Four plastic duct rings form the outer edge of an indoor quadcopter of up to 250 g. They need a soft buffer against walls, furniture and people.

- The rings are 70 mm in outside diameter. Their axes stand at the corners of a 77.07 mm square, whose centre is the datum.
- Each ring has a hard lip, 38 mm in radius, just below the buffer. The lip must not touch first.
- Small ribs, 0.5 mm high, run down the outside of the rings.
- The craft may meet a wall at 1 m/s.
- The whole craft must fit a 175 mm square pocket.
- The buffer must stay put in flight and come off when a ring is replaced.
- 5,000 a year.

Soft foam takes up the ribs and the knocks, and a flat shape can be die cut from sheet in one stroke.

Separate bands are ruled out by the spacing: with 5 mm of foam each would be 80 mm across, on rings 77.07 mm apart. So one loop follows the outside of all four. It is 8 mm tall and reaches 40 mm from each ring's axis, 2 mm beyond the hard lip. The craft becomes 157 mm wide, well inside the pocket.

Between the lobes the loop turns through rounded waists, 2 mm in radius outside and about 7 mm inside, so the band keeps its 5 mm there. The lobes are cut 0.1 mm small in radius and hug the rings. Glue keeps the loop in place, and it is peeled off when a ring is replaced. How much of a 1 m/s bump the foam absorbs is to be tested.

CAD program (OpenSCAD, mm):

```openscad
// Bumper.

$fn = 192;

WHEELBASE = 109;
MOTOR_XY = WHEELBASE / 2 * cos(45);
MOTORS = [[-MOTOR_XY, -MOTOR_XY], [MOTOR_XY, -MOTOR_XY], [MOTOR_XY, MOTOR_XY], [-MOTOR_XY, MOTOR_XY]];
RING_R = 35;
FOAM_H = 8;
FOAM_W = 5;
FOAM_GRIP = 0.1;  // the loop is cut small, so that it hugs the rings
WAIST_OUT_R = 2;
WAIST_IN_R = 7;
eps = 0.01;

// The point that lies reach from both a and b, on the right of the way from a to b.
function hollow_between(a, b, reach) =
    let (along = (b - a) / norm(b - a))
    (a + b) / 2 + [along[1], -along[0]] * sqrt(pow(reach, 2) - pow(norm(b - a), 2) / 4);

function heading(a, b) = atan2(b[1] - a[1], b[0] - a[0]);

// The anticlockwise angle from one heading to another.
function turn(from, to) = (to - from + 720) % 360;

// Round lobes about the centres, taken anticlockwise, joined by hollow tangent arcs.
module lobed_outline(centres, lobe_r, hollow_r) {
    n = len(centres);
    hollows = [for (k = [0 : n - 1])
        hollow_between(centres[k], centres[(k + 1) % n], lobe_r + hollow_r)];
    steps = ceil($fn / 2);

    polygon([for (k = [0 : n - 1])
        let (
            centre = centres[k],
            hollow = hollows[k],
            lobe_start = heading(centre, hollows[(k + n - 1) % n]),
            lobe_turn = turn(lobe_start, heading(centre, hollow)),
            hollow_start = heading(hollow, centre),
            hollow_turn = turn(heading(hollow, centres[(k + 1) % n]), hollow_start)
        )
        each concat(
            [for (i = [0 : steps])
                let (t = lobe_start + lobe_turn * i / steps)
                centre + lobe_r * [cos(t), sin(t)]],
            [for (i = [1 : steps - 1])
                let (t = hollow_start - hollow_turn * i / steps)
                hollow + hollow_r * [cos(t), sin(t)]]
        )
    ]);
}

module bumper() {
    difference() {
        linear_extrude(FOAM_H)
            lobed_outline(MOTORS, RING_R + FOAM_W, WAIST_OUT_R);
        translate([0, 0, -eps])
            linear_extrude(FOAM_H + 2 * eps)
                lobed_outline(MOTORS, RING_R - FOAM_GRIP, WAIST_IN_R + FOAM_GRIP);
    }
}

bumper();
```
